A link is wanted between two levers under a cart: one turns the front wheels, the other carries an arm that follows the load. Both swing in the same level plane.

Each lever has a bought rod end with a male M10 shank. From the centre of its ball to the end of the shank is 48 mm, of which 29 are threaded. The two ball centres must be 501 mm apart, and the fitter needs a few millimetres either way to set the steering. Each rod end is locked by a thin nut, 5 mm high.

In normal running the link carries about 480 N. Reckon with 1,500 N, pushing or pulling, when the arm strikes something. It hangs in the open under the deck, where the tyres throw dirt. 150 a year.

Two rod ends in line need only a straight bar with a thread in each end. It is sawn from 15.875 mm round S235, 441 mm long, tapped M10 and zinc plated against the dirt.

The length follows from the rod ends. With 18 mm of each shank screwed in, each ball lies 30 mm beyond the bar, and 441 + 60 gives the 501. The threads are 25 mm deep. With 5 mm taken by the lock nut, the shank's own thread lets each end go 6 mm further in. It can also come out a few millimetres and still hold. The lock nut then fixes it.

The thread sets the diameter, not the load. Round an M10 hole this bar keeps a wall of 2.9 mm, and there 1,500 N give 13 MPa. Pushed over 501 mm, the bar would buckle only at about 25 kN. Tube would save a few hundred grams but need welded bushes.

The model, in build123d:

```python
"""Track rod."""

import math
from build123d import *

PITCH = {3: 0.5, 4: 0.7, 5: 0.8, 6: 1, 8: 1.25, 10: 1.5, 12: 1.75, 20: 2.5}  # ISO 261, coarse
KING_X = -620
STEER_RIGHT = 35
FEELER_PIVOT = (-220, 290)
FEELER_ANGLE = 63
FEELER_TAIL = 145
CRANK_R = 75
CRANK_ANGLE = 38
ROD_D = 15.875
ROD_END = 48
ROD_SCREWED = 18


def tan(degrees):
    return math.tan(math.radians(degrees))


def polar(radius, degrees, centre=(0, 0)):
    return (centre[0] + radius * math.cos(math.radians(degrees)), centre[1] + radius * math.sin(math.radians(degrees)))


def outline(*corners, on=Plane.XY, soften=fillet):
    """A polygon; a third number rounds that corner."""
    with BuildSketch() as s:
        with BuildLine():
            Polyline(*[c[:2] for c in corners], close=True)
        make_face()
        for c in corners:
            if len(c) == 3:
                soften(s.vertices().sort_by_distance((*c[:2], 0))[0], c[2])
    face = s.face()
    return on * (face if face.normal_at().Z > 0 else -face)


def half_section(*corners):
    """(radius, z) round a turned piece; a third number chamfers that corner."""
    return outline(*corners, on=Plane.XZ, soften=chamfer)


def blind_threads(d, depth, spots, on):
    """Tapped holes below a face, drilled three pitches deeper."""
    core, floor = (d - PITCH[d]) / 2, depth + 3 * PITCH[d]
    with BuildPart() as hole:
        revolve(half_section((0, 0), (d / 2, 0), (d / 2, -depth), (core, -depth), (core, -floor), (0, -floor - core * tan(31))))
    with Locations(*[on.location * Pos(*spot) for spot in spots]):
        add(hole.part, mode=Mode.SUBTRACT)


def facing(z):
    """The plane at that height, looking down."""
    return Plane((0, 0, z), (1, 0, 0), (0, 0, -1))


ROD_PINS = [polar(CRANK_R, -CRANK_ANGLE - STEER_RIGHT, (KING_X, 0)), polar(FEELER_TAIL, -FEELER_ANGLE, FEELER_PIVOT)]
ROD_LONG = round(math.dist(*ROD_PINS)) - 2 * (ROD_END - ROD_SCREWED)


def round_bar(d, long, bore=0):
    with BuildPart() as p:
        with BuildSketch():
            Circle(d / 2)
            if bore:
                Circle(bore / 2, mode=Mode.SUBTRACT)
        extrude(amount=long)
    return p.part


with BuildPart() as p:
    add(round_bar(ROD_D, ROD_LONG))
    blind_threads(10, ROD_SCREWED + 7, [(0, 0)], Plane.XY.offset(ROD_LONG))
    blind_threads(10, ROD_SCREWED + 7, [(0, 0)], facing(0))

result = p.part
```
